- Shuts the assembly slot in a motor housing after the motor has gone in, against splash water and sand.
- Seat: a flat-bottomed recess, 8 mm wide and 2 mm deep, in a flat on the aluminium housing. It runs 11.55 mm from a closed end, with corners of 1.25 mm radius, to the housing's open rim.
- The slot itself, 5 mm wide, runs down the middle of the recess floor and leaves a 1.5 mm ledge on each side.
- At the closed end the motor's lead lies in a soft sleeve, whose top stands about 0.2 mm into the recess.
- At the rim a flat steel plate is clamped on during assembly.
- The housing slides into a close bore, so nothing may stand above the flat.
- Must come out when the motor is changed. 1,000 a year.

The cover has to seal on all four edges at once: two walls, a soft sleeve and a steel plate. A strip of EPDM does that by being slightly too big. It is 8.3 mm wide in the 8 mm recess and 11.85 mm long in 11.55, so the closing plate pushes it 0.3 mm toward the sleeve.

It is 1.5 mm thick, though the recess is 2 mm deep. Rubber keeps its volume, so 8.3 x 11.85 mm pressed into 8 x 11.55 grows 6% thicker. A 2 mm strip is level with the flat only until it is squeezed; over the ledges it would then stand up to 0.13 mm above the flat, where nothing may stand. Squeezed, the 1.5 mm strip is 1.6 mm and stays 0.4 mm below the flat.

It has one outline all the way through, so a simple knife cuts it from sheet. Two corners are rounded to 1.25 mm to match the closed end; the two at the rim get 0.5 mm.

Glue on the two ledges holds it. A motor change means peeling it off and gluing in a new one, which is acceptable for so cheap a piece.

CAD program (build123d, mm):

```python
"""Slot cover."""

from build123d import *

SPROCKET_W = 8
RING_T = 2
POCKET_FLOOR = 23.2
NARROW_FACE, WIDE_FACE = 3, 6
FACES = (NARROW_FACE, NARROW_FACE, NARROW_FACE, WIDE_FACE)  # widths of the gears beyond the steel plate; their stack sets the housing's length
CARRIER_T = 2.2
WASHER_T = 0.2
PLATE_T = 0.8
OUTPUT_T = 4.2
END_FLOAT = 0.2  # end play of that stack
SHOULDER_T = 4.1
LABYRINTH = 0.4
SEAT_START = SHOULDER_T + LABYRINTH + RING_T
REAR_TO_FRAME = 15.9
LEAD_H = 2.5
LEAD_Z = 5.2
COVER_W, COVER_T, COVER_Z, COVER_CORNER, COVER_SQUEEZE = 8, 2, LEAD_Z + LEAD_H / 2, 0.5, 0.3  # a rubber strip on two ledges shuts the slot and presses on the sleeve
COVER_SINK = 0.5  # the strip is this much thinner than its seat is deep, since the squeeze makes it 6% thicker
RING_AT = -SPROCKET_W / 2
DRUM_AT = RING_AT + RING_T
HUB_AT = DRUM_AT - SEAT_START
HOUSING_AT = HUB_AT - REAR_TO_FRAME
GAP = END_FLOAT / (2 * len(FACES))
CARRIER_AT = [DRUM_AT + POCKET_FLOOR - OUTPUT_T - sum(face + 2 * GAP + WASHER_T + CARRIER_T for face in FACES[n + 1:]) for n in range(len(FACES))]
STACK_AT = CARRIER_AT[0] - FACES[0] - 2 * GAP - WASHER_T
PLATE_AT = STACK_AT - PLATE_T
HOUSING_L = PLATE_AT - HOUSING_AT
COVER_L = HOUSING_L - COVER_Z + COVER_SQUEEZE
FROM_EDGE = (Align.CENTER, Align.MIN)

with BuildPart() as cover:
    with BuildSketch() as outline:
        Rectangle(COVER_W + COVER_SQUEEZE, COVER_L, align=FROM_EDGE)
        fillet(outline.vertices().group_by(Axis.Y)[0], LEAD_H / 2)
        fillet(outline.vertices().group_by(Axis.Y)[-1], COVER_CORNER)
    extrude(amount=COVER_T - COVER_SINK)

result = cover.part
```
